- A driverless carrier rests its tail on this beam, which shares the load between two swivel castors on an uneven floor.
- Datum: the pivot axis, which runs fore and aft, 170 mm above the floor. Sizes are across the vehicle and up from it.
- A bearing tube of 59.6 mm outside diameter and 123 mm length is welded through the beam at the datum.
- Castor pads, 135 mm long across the vehicle, are welded under the beam at 550 mm either side. Their top faces are 10 mm above the axis. The castors trail by 60 mm in any direction.
- Rubber stops of 30 mm diameter face down at 370 mm either side, 105 mm above the axis. They must end the swing at 3 degrees.
- The beam swings between two walls 132 mm apart.
- Load: 8 kN at the pivot, and 10.5 kN in an emergency stop in reverse.
- 150 a year.

One upright plate does this job: it is deep where the bending is and narrow between the walls. I cut it by laser from 20 mm S355, 1,220 mm long and 150 mm deep at the middle.

In that stop each castor carries 5.3 kN. When it trails outward its lever is 610 mm, which makes 3.2 kN m at the pivot. Counting only the plate left around the 60 mm hole, that is about 52 MPa. When the castors trail fore or aft they twist the plate instead, with 5.3 kN x 60 mm = 320 N m. At the shallowest part beside the pads, 60 mm deep, this gives about 49 MPa.

The top edge is straight, 85 mm above the axis, out to 410 mm. It meets both stops at 3 degrees. The underside rises from the middle to the pads, following the falling moment.

CAD program (OpenSCAD, mm):

```openscad
// Rear rocker, the beam under the tail. x runs across the vehicle from the pivot, y up from the floor, and z through the plate; the pivot axis is at (0, 170).

$fn = 96;

WHEEL_D = 340;
AXLE_Z = WHEEL_D / 2;
ROCKER_X = 550;
ROCKER_T = 20;
ROCKER_TOP = 255;
BOSS_D = 60;
CASTOR_H = 165;
PAD_T = 15;

seat = CASTOR_H + PAD_T;
end_x = ROCKER_X + 60;
shoulder_x = 410;
fillet_r = 10;
run_out = 40; // the outline runs past the ends, which are cut off square
slope = (seat + 35 - ROCKER_TOP) / (end_x - shoulder_x);
eps = 1;

// A half outline completed by its mirror image.
function both_sides(points) = concat(
    points,
    [for (i = [len(points) - 1 : -1 : 0]) [-points[i][0], points[i][1]]]
);

module round_outer(r) {
    offset(r = r) offset(delta = -r) children();
}

module round_inner(r) {
    offset(r = -r) offset(delta = r) children();
}

module plan() {
    difference() {
        intersection() {
            round_outer(fillet_r)
                round_inner(fillet_r)
                    polygon(both_sides([
                        [60, 105],
                        [ROCKER_X - 120, seat],
                        [end_x + run_out, seat],
                        [end_x + run_out, seat + 35 + run_out * slope],
                        [shoulder_x, ROCKER_TOP]
                    ]));
            // square ends
            translate([-end_x, 0])
                square([2 * end_x, ROCKER_TOP + eps]);
        }
        translate([0, AXLE_Z])
            circle(d = BOSS_D);
    }
}

linear_extrude(height = ROCKER_T)
    plan();
```
